People carry this candle lantern lit, with a bare hand, or hang it from a hook of 10 mm rod, and the handle must take an 80 N upward pull at its top without lasting bend. It turns on two 3 mm rivets on one level axis, through ears whose outer faces are 61 mm apart, with a 0.5 mm spring washer on each; centred between them is a hot cap, 71 mm across, whose top is 4.5 mm below the axis. Upright, the handle may rise 79 mm above the axis; for packing it must fold down past the cap to lie on the roof, with nothing more than 69 mm above the axis. It is used outdoors, and 400 are needed a year.

Heat and folding give the shape. A ring 88 mm across outside is 85 mm inside, so it passes round the 71 mm cap when folded. Upright, its top is 79 mm above the axis, which puts the underside of the strap about 82 mm above the cap. Fingers about 20 mm thick under the strap are then about 60 mm from the cap.

The ears are closer together than the ring is wide, so the two legs stand flat on the washers, 62 mm apart, and then kink outward by 39 degrees into the ring.

The strap is S235 steel, 22 x 1.5 mm. If the legs are taken as free, 80 N bends the top with 40 N x 31.75 mm = 1,270 Nmm, or about 155 N/mm2 against a yield of 235. A 1.2 mm strap would reach 240.

It is laser-cut, kinked on a brake and rolled, with no special tool. The rivet holes are 3.2 mm, in the flat legs, whose ends are rounded. Two shallow lines are scored inside the ring.

CAD program (CadQuery, mm):

```python
"""Handle."""

from math import cos, radians, sin
import cadquery as cq

HEIGHT = 600
EAR_X, PIVOT = 30.5, 521
RING_D, STRAP_W, KINK, LEG_END = 88, 22, 39, 7
STRAP_T, SEAMS, SEAM_W, SEAM_DEEP = 1.5, (-4, 4), 0.45, 0.3  # the rolls take no hemmed strip: a solid strap, tumbled, with scored seams
WASHER_T = 0.5
STRAP_X = EAR_X + WASHER_T
RIVET_HOLE = 3.2

t, kink, ring_r = STRAP_T, radians(KINK), RING_D / 2 - STRAP_T
flat = (ring_r * cos(kink) - STRAP_X - 2 * t * (1 - cos(kink))) / sin(kink)
rise = HEIGHT - PIVOT - RING_D / 2
leg = rise - (2 * t + ring_r) * sin(kink) - flat * cos(kink)


def outline(ring, bend):
    """The filled side view of the handle, for one face of the strap: its radius at the ring and at the bends."""
    x = STRAP_X + 2 * t  # centre of the bend
    mid = (x - bend * cos(kink / 2), leg + bend * sin(kink / 2))
    end = (x - bend * cos(kink), leg + bend * sin(kink))
    start = (ring * cos(kink), rise - ring * sin(kink))
    return (
        cq.Workplane("XZ")
        .moveTo(x - bend, -LEG_END)
        .lineTo(x - bend, leg)
        .threePointArc(mid, end)
        .lineTo(*start)
        .threePointArc((0, rise + ring), (-start[0], start[1]))
        .lineTo(-end[0], end[1])
        .threePointArc((-mid[0], mid[1]), (bend - x, leg))
        .lineTo(bend - x, -LEG_END)
        .close()
        .extrude(STRAP_W / 2, both=True)
    )


handle = outline(RING_D / 2, t).cut(outline(ring_r, 2 * t))
handle = handle.edges("|X").edges("<Z").fillet(LEG_END)
handle = handle.cut(cq.Workplane("YZ").circle(RIVET_HOLE / 2).extrude(RING_D / 2, both=True))

seams = (
    cq.Workplane(cq.Plane((0, 0, rise), (cos(kink), 0, -sin(kink)), (sin(kink), 0, cos(kink))))
    .pushPoints([(ring_r, y) for y in SEAMS])
    .rect(2 * SEAM_DEEP, SEAM_W)
    .revolve(180 + 2 * KINK, (0, 0, 0), (0, -1, 0))
)
result = handle.cut(seams)
```
